- A lift carriage runs on two rails, one on each side of an upright aluminium frame. A polyurethane stop normally ends its travel. This piece is the last catch: it keeps the carriage's guide blocks from running off the lower rail ends while the frame is handled or the stop is missing.
- Datum: the middle of the frame's lower end face, 220 mm wide, at the front of the 6 mm web that joins its sides. The rails end flush with the end face and are 20 mm wide, their middles 4.5 mm in front of the datum; over both rails it is 255 mm.
- The guide blocks straddle the rails, from 4.5 to 30 mm off the frame's sides, so they reach 12.5 mm further out than the rails.
- Steel switch flags are screwed to the frame's sides once it stands in the machine. They reach up to 38 mm above the end face and about 5 mm into the guide blocks' way, so while they are on they stop the blocks first.
- Frame: two M5 tapped holes in the end face, 103 mm to each side of the datum and 3 mm behind it.
- Load: the 20 kg carriage at rest, shared by both sides.
- It rides on the lift, over wet mortar. 200 a year.

A flat strip across the frame's end blocks both rails with one piece. At 272 mm it stands 8.5 mm past each rail, so it reaches under the guide blocks. It is 30 mm wide, which covers the 20 mm rails.

It is laser cut from 3 mm aluminium 5052-H32 and then anodised. Wet mortar is alkaline and eats both the anodising and the metal, so splashes must be rinsed off at once. Two M5 screws in 5.5 mm holes hold it to the frame, and they come out when the carriage has to leave the rails downward; the polyurethane stop and the switch flags must then come off too.

Each side holds 100 N about 22 mm outside its screw, a moment of 2.2 N m. Across the screw hole the section is 24.5 × 3.04² / 6 = 38 mm³, so the stress is 58 MPa, about a third of the alloy's yield. It catches a resting carriage, not a falling one.

The model, in build123d:

```python
"""Foot plate."""

import math
from functools import cache
from build123d import *

SHEET = 3.04
CLEAR = {3: 3.4, 4: 4.5, 5: 5.5, 6: 6.6, 8: 9, 10: 10.5, 12: 12.5}
LIP_H = 15
CAP_SCREWS = [(s * u, v) for u, v in ((103, 3), (105, 28)) for s in (-1, 1)]
FOOT_PLATE_SCREWS = CAP_SCREWS[:2]
FOOT_PLATE_W = 272
X, Y, Z = Vector(1, 0, 0), Vector(0, 1, 0), Vector(0, 0, 1)
CUT = Mode.SUBTRACT


def span(size, middle=0):
    return middle - size / 2, middle + size / 2


def oblong(us, vs, r=0):
    return [(us[0], vs[0], r), (us[1], vs[0], r), (us[1], vs[1], r), (us[0], vs[1], r)]


def at(x, y, z, way=Z, across=None):
    """A place whose z looks along way, and whose x along across."""
    return Plane((x, y, z), x_dir=across, z_dir=way).location


def outline(corners):
    """A sketch through corners (u, v) or (u, v, radius)."""
    points, turns = [Vector(c[0], c[1]) for c in corners], []
    for k, (corner, p) in enumerate(zip(corners, points)):
        r = corner[2] if len(corner) > 2 else 0
        a, b = (points[k - 1] - p).normalized(), (points[(k + 1) % len(points)] - p).normalized()
        half = math.radians(a.get_angle(b)) / 2
        turns.append((p + a * (r / math.tan(half)), p + (a + b).normalized() * (r / math.sin(half) - r), p + b * (r / math.tan(half))) if r else (p,))
    with BuildSketch() as sketch:
        with BuildLine():
            for before, turn in zip(turns[-1:] + turns, turns):
                if (turn[0] - before[-1]).length > 1e-6:
                    Line(before[-1], turn[0])
                if len(turn) == 3:
                    ThreePointArc(*turn)
        make_face()
    return sketch.sketch


def prism(corners, axis, ends, mode=Mode.ADD):
    """Extrudes an outline along "X" (it is drawn in y, z), "Y" (in x, z) or "Z" (in x, y)."""
    plane, way = {"X": (Plane.YZ.offset(ends[0]), X), "Y": (Plane.XZ.offset(-ends[0]), Y), "Z": (Plane.XY.offset(ends[0]), Z)}[axis]
    extrude(plane * outline(corners), ends[1] - ends[0], dir=way, mode=mode)


def rods(d, starts, way, length, mode=Mode.ADD):
    with Locations(*(at(*start, way) for start in starts)):
        Cylinder(d / 2, length, align=(Align.CENTER, Align.CENTER, Align.MIN), mode=mode)


def holes(d, mouths, way, depth):
    rods(d, mouths, way, depth, CUT)


@cache
def make_foot_plate():
    with BuildPart() as p:
        prism(oblong(span(FOOT_PLATE_W), span(2 * LIP_H), 3), "Z", (-SHEET, 0))
        holes(CLEAR[5], [(u, v, 0) for u, v in FOOT_PLATE_SCREWS], -Z, SHEET)
    return p.part


result = make_foot_plate()
```
